This plate carries a 60 kg ceiling delta robot. A frame holds it from above; three shoulder drives hang below, each reacting 135 N m. Dusty hall, splashes. 100 a year.

Positions in mm from the robot's centre, x along an arm, repeating every 120° unless noted:
- Frame: M16 at radius 298, 11° and 22.7°; 8 mm dowel midway, on arms 1 and 2 only.
- Drive bracket: M10 at x 78 and 202, y 46 and 68; 8 mm dowels (100, 68), (180, 68).
- Arm stop: M8 (123, ±12); 6 mm dowels (111, ±12).
- Cover: M4 from above (61, 120).
- Cable post, arm 2 only: M4 from above (99, -57.7), (111, -57.7).
- Junction box: M4 from below (19, 117).
- Motor adapter: below, x 100 to 210, y 118 to 130; it gives the motor's heat to the bare steel through 0.3 of paste.
- Lifting eye: M8 (140, 100).
- Two connectors, 30 either side of a line at 30°: opening 62 x 34, M4 on 83 x 32.
- Earth, one only: M5 below, 22 out at 210°.
- The arm, 42 wide, rises past the plate from radius 180 outward; its tip, 46 wide, stays outside radius 314.

Three drives need one stiff, flat seat, so this is 20 mm S235 plate, laser-cut and ground on both sides to 19.5. The holes are drilled afterwards with the plate bolted down, so the dowels' positions refer to ground faces.

A disc of radius 134 holds the connectors. From it three pads, 99 wide, run out to radius 314. Each pad lies over its own bracket, so the drive's load goes from the M10 bolts straight along the pad to the frame's M16. A pad starts 31 from the arm's centre line, which leaves 10 beside the 42 wide arm as it rises. The inner corners at the pads' roots are rounded by 15.

The M10 and M8 heads sink 10 deep, so they don't stand over the mounting face, and 9.5 of steel remains under them. Dowel holes are blind, so a dowel can't work its way out through the plate. Powder coat is masked where parts seat and where the motor adapters' paste lies.

CAD program (CadQuery, mm):

```python
"""Base plate."""

import math
import cadquery as cq

THIRDS = (0, 120, 240)
SHOULDER_R = 140
PITCH = {3: 0.5, 4: 0.7, 5: 0.8, 6: 1, 8: 1.25, 10: 1.5}
TAP_DRILL = {3: 2.5, 4: 3.3, 5: 4.2, 8: 6.8, 10: 8.5}
CLEAR = {3: 3.4, 4: 4.5, 5: 5.5, 6: 6.6, 8: 9, 10: 11, 16: 17.5}
COUNTERBORE = {5: 10, 6: 11, 8: 15, 10: 17.5}
THREAD = {3: 10, 4: 12, 5: 15, 8: 16, 10: 24}  # how deep blind holes are tapped
LEAD_IN = 0.5
PLATE_T = 19.5
PLATE_SINK = 10  # for the brackets' and stops' screws
PLATE_R, PAD_R, PAD_Y0, PAD_Y1, PAD_CORNER, PAD_ROOT = 134, 314, 31, 130, 12, 15
MOUNT_R, MOUNT_ANGLES = 298, (11, 22.7)  # two M16 bolts a pad
MOUNT_PIN_D, MOUNT_PIN_DEPTH = 8, 12  # H7, between the bolts of two pads, for the frame's dowels
EYE_AT, EYE_M, EYE_THREAD = (SHOULDER_R, 100), 8, 13  # for three DIN 580 lifting eyes
PLUG_TURN, PLUG_OFFSET = 30, 30
PLUG_OPENING, PLUG_SCREWS = (62, 34, 10), (83, 32)  # size 10B bulkhead housing
EARTH_AT = (-22, 0)
EARTH_THREAD = 9
TUB_LUG_AT = (-79, 120)
BRACKET_BOLTS = [(x, y) for x in (-62, 62) for y in (46, 68)]
BRACKET_DOWELS, DOWEL_D, DOWEL_L = [(-40, 68), (40, 68)], 8, 24
STOP_SCREWS = [(-17, 12), (-17, -12)]
STOP_DOWELS, STOP_DOWEL_D, STOP_DOWEL_L = [(-29, 12), (-29, -12)], 6, 14
BOX_SCREW = (19, 117)
LEAD_Y = -38
SADDLE_W = 27
SADDLE_PLAY = 0.2
POST_T = 12
POST_Y = LEAD_Y - SADDLE_W / 2 - SADDLE_PLAY
POST_SCREWS = [(x, POST_Y - POST_T / 2) for x in (-41, -29)]


def polar(r, angle, centre=(0, 0)):
    return centre[0] + r * math.cos(math.radians(angle)), centre[1] + r * math.sin(math.radians(angle))


def corners_of(width, height):
    return [(sx * width / 2, sy * height / 2) for sx in (1, -1) for sy in (1, -1)]


def turned(point, angle):
    return polar(math.hypot(*point), math.degrees(math.atan2(point[1], point[0])) + angle)


def from_above(body, points):
    """Places for holes that enter the top face."""
    return body.faces(">Z").workplane(origin=(0, 0, 0)).pushPoints(points)


def from_below(body, points):
    """Places for holes that enter the underside, where the local y axis is reversed."""
    return body.faces("<Z").workplane(origin=(0, 0, 0)).pushPoints([(x, -y) for x, y in points])


def drill_depth(m, depth):
    return math.ceil(depth + 3 * PITCH[m])


def tapped(places, m, depth=None):
    """A blind thread, drilled three pitches deeper."""
    depth = depth or THREAD[m]
    return places.cboreHole(TAP_DRILL[m], m, depth, drill_depth(m, depth))


def doweled(places, d, depth):
    """A blind hole with a lead-in."""
    return places.cskHole(d, d + 2 * LEAD_IN, 90, depth)


BRACKET_BOLT_SPOTS = [turned((SHOULDER_R + x, y), a) for a in THIRDS for x, y in BRACKET_BOLTS]
DOWEL_SPOTS = [turned((SHOULDER_R + x, y), a) for a in THIRDS for x, y in BRACKET_DOWELS]
MOUNT_SPOTS = [polar(MOUNT_R, a + b) for a in THIRDS for b in MOUNT_ANGLES]
PLUGS = [(0, side * PLUG_OFFSET) for side in (-1, 1)]  # power, feedback
PLUG_SCREW_SPOTS = [turned((x, y + side * PLUG_OFFSET), PLUG_TURN) for side in (-1, 1) for x, y in corners_of(*PLUG_SCREWS)]
BOX_SCREW_SPOTS = [turned(BOX_SCREW, a) for a in THIRDS]
EARTH_SPOT = turned(EARTH_AT, PLUG_TURN)
STOP_SCREW_SPOTS = [turned((SHOULDER_R + x, y), a) for a in THIRDS for x, y in STOP_SCREWS]
STOP_DOWEL_SPOTS = [turned((SHOULDER_R + x, y), a) for a in THIRDS for x, y in STOP_DOWELS]
TUB_LUG_SPOTS = [turned((SHOULDER_R + TUB_LUG_AT[0], TUB_LUG_AT[1]), a) for a in THIRDS]
POST_SCREW_SPOTS = [turned((SHOULDER_R + x, y), THIRDS[1]) for x, y in POST_SCREWS]
MOUNT_PIN_SPOTS = [polar(MOUNT_R, a + sum(MOUNT_ANGLES) / 2) for a in THIRDS[:2]]
EYE_SPOTS = [turned(EYE_AT, a) for a in THIRDS]


def plate_blank():
    blank = cq.Workplane("XY").circle(PLATE_R).extrude(PLATE_T)
    pad = cq.Workplane("XY").box(PAD_R, PAD_Y1 - PAD_Y0, PLATE_T, centered=False).translate((0, PAD_Y0, 0))
    for a in THIRDS:
        blank = blank.union(pad.rotate((0, 0, 0), (0, 0, 1), a))
    blank = blank.intersect(cq.Workplane("XY").circle(PAD_R).extrude(PLATE_T))
    blank = (
        blank.edges("|Z")
        .filter(lambda e: math.hypot(e.Center().x, e.Center().y) > PAD_R - 1)
        .fillet(PAD_CORNER)
    )
    roots = [turned((math.sqrt(PLATE_R**2 - PAD_Y0**2), PAD_Y0), a) for a in THIRDS]
    blank = (
        blank.edges("|Z")
        .filter(lambda e: any(math.dist((e.Center().x, e.Center().y), p) < 1 for p in roots))
        .fillet(PAD_ROOT)
    )
    width, height, corner = PLUG_OPENING
    openings = (
        cq.Workplane("XY")
        .transformed(rotate=(0, 0, PLUG_TURN))
        .pushPoints(PLUGS)
        .rect(width, height)
        .extrude(PLATE_T)
        .edges("|Z")
        .fillet(corner)
    )
    return blank.cut(openings)


plate = plate_blank()
plate = from_above(plate, MOUNT_SPOTS).hole(CLEAR[16])
plate = from_above(plate, BRACKET_BOLT_SPOTS).cboreHole(CLEAR[10], COUNTERBORE[10], PLATE_SINK)
plate = from_above(plate, STOP_SCREW_SPOTS).cboreHole(CLEAR[8], COUNTERBORE[8], PLATE_SINK)
plate = from_above(plate, TUB_LUG_SPOTS + POST_SCREW_SPOTS).hole(CLEAR[4])
plate = tapped(from_above(plate, PLUG_SCREW_SPOTS), 4)
plate = tapped(from_above(plate, EYE_SPOTS), EYE_M, EYE_THREAD)
plate = doweled(from_above(plate, MOUNT_PIN_SPOTS), MOUNT_PIN_D, MOUNT_PIN_DEPTH)
plate = doweled(from_below(plate, STOP_DOWEL_SPOTS), STOP_DOWEL_D, STOP_DOWEL_L / 2 + 1)
plate = doweled(from_below(plate, DOWEL_SPOTS), DOWEL_D, DOWEL_L / 2 + 1)
plate = tapped(from_below(plate, BOX_SCREW_SPOTS), 4)
plate = tapped(from_below(plate, [EARTH_SPOT]), 5, EARTH_THREAD)

result = plate
```
